A carer sets the height of a child's chest support by hand, and this piece tightens the clamp. It goes on an M5 carriage bolt, whose end stands 5 mm out of a washer 15 mm across on the side of the frame. The bolt's square neck can be reset in quarter turns.

Take the bolt's axis as datum. A handle tube, 18 mm across, runs upright in front of it, with its near side 7 mm from the axis. The piece is spun on before that tube is fitted, and must later loosen and tighten behind it. When tight it should point backward, where 35 mm are free. It may stand up to 10 mm off the washer.

Count on a thumb push of 30 N. It is touched daily, and should be easy to spot. 400 a year.

The tube in front leaves no room for a round knob that fingers can grip, so I make a one-sided lever, a nut with a tail. The short end reaches 5.5 mm from the bolt's axis, and its corners, rounded at 3 mm, reach 6.5 mm. They pass the tube at 7 mm.

The tail reaches 24.5 mm back. With 30 N at 20 mm the thumb gives 0.6 N m, which pulls the M5 bolt with roughly 600 N. The lever is 11 mm wide at the bolt and 6 mm thick, so all 5 mm of the bolt's end are in thread and its tip stays below the surface.

It is cut by laser from 6061 plate and tapped M5, which needs no tool of its own. One pass of a ball cutter leaves a hollow for the thumb, 1 mm deep and 20 mm from the axis. It is open toward both edges, so it takes none of the turning push, but it shows the thumb where to push: on the tail's edge beside it. A hollow at 11 mm would lead the thumb to where 30 N gives only 0.33 N m, and roughly 330 N in the bolt. Tumbling takes off the edges, and red anodising makes it easy to find.

CAD program (FreeCAD, mm):

```python
"""Clamp lever. A wing nut on a carriage bolt: it clamps the chest support at its height. The bolt is turned by quarters until the lever points back when tight."""

import math

import FreeCAD as App
import Part
from FreeCAD import Vector

LEVER_LENGTH, LEVER_WIDTH, LEVER_T = 30, 11, 6
THUMB_AT, THUMB_R, THUMB_DEPTH = 20, 8, 1  # the hollow across the lever, where the thumb pushes


def rounded(corners):
    """The face within corners (x, y, radius)."""
    points = [Vector(x, y, 0) for x, y, r in corners]
    arcs = []
    for i, corner in enumerate(points):
        r = corners[i][2]
        back = (points[i - 1] - corner).normalize()
        ahead = (points[(i + 1) % len(points)] - corner).normalize()
        inward = (back + ahead).normalize()
        half_angle = back.getAngle(ahead) / 2
        setback = r / math.tan(half_angle)
        start = corner + back * setback
        middle = corner + inward * (r / math.sin(half_angle) - r)
        end = corner + ahead * setback
        arcs.append((start, middle, end))
    edges = []
    for i, (start, middle, end) in enumerate(arcs):
        edges.append(Part.Arc(start, middle, end).toShape())
        edges.append(Part.LineSegment(end, arcs[(i + 1) % len(arcs)][0]).toShape())
    return Part.Face(Part.Wire(edges))


def lever_blank():
    half = LEVER_WIDTH / 2
    side = [(-half, half, 3), (8, half, 6), (13, half - 1.5, 10), (LEVER_LENGTH - half, half - 1, 3)]
    face = rounded([*[(x, -y, r) for x, y, r in side], *side[::-1]])
    blank = face.extrude(Vector(0, 0, LEVER_T))
    return blank.cut(Part.makeCylinder(5 / 2, LEVER_T + 2, Vector(0, 0, -1)))


thumb = Part.makeCylinder(
    THUMB_R,
    2 * LEVER_WIDTH,
    Vector(THUMB_AT, -LEVER_WIDTH, LEVER_T - THUMB_DEPTH + THUMB_R),
    Vector(0, 1, 0),
)

result = lever_blank().cut(thumb)
Part.show(result)
```
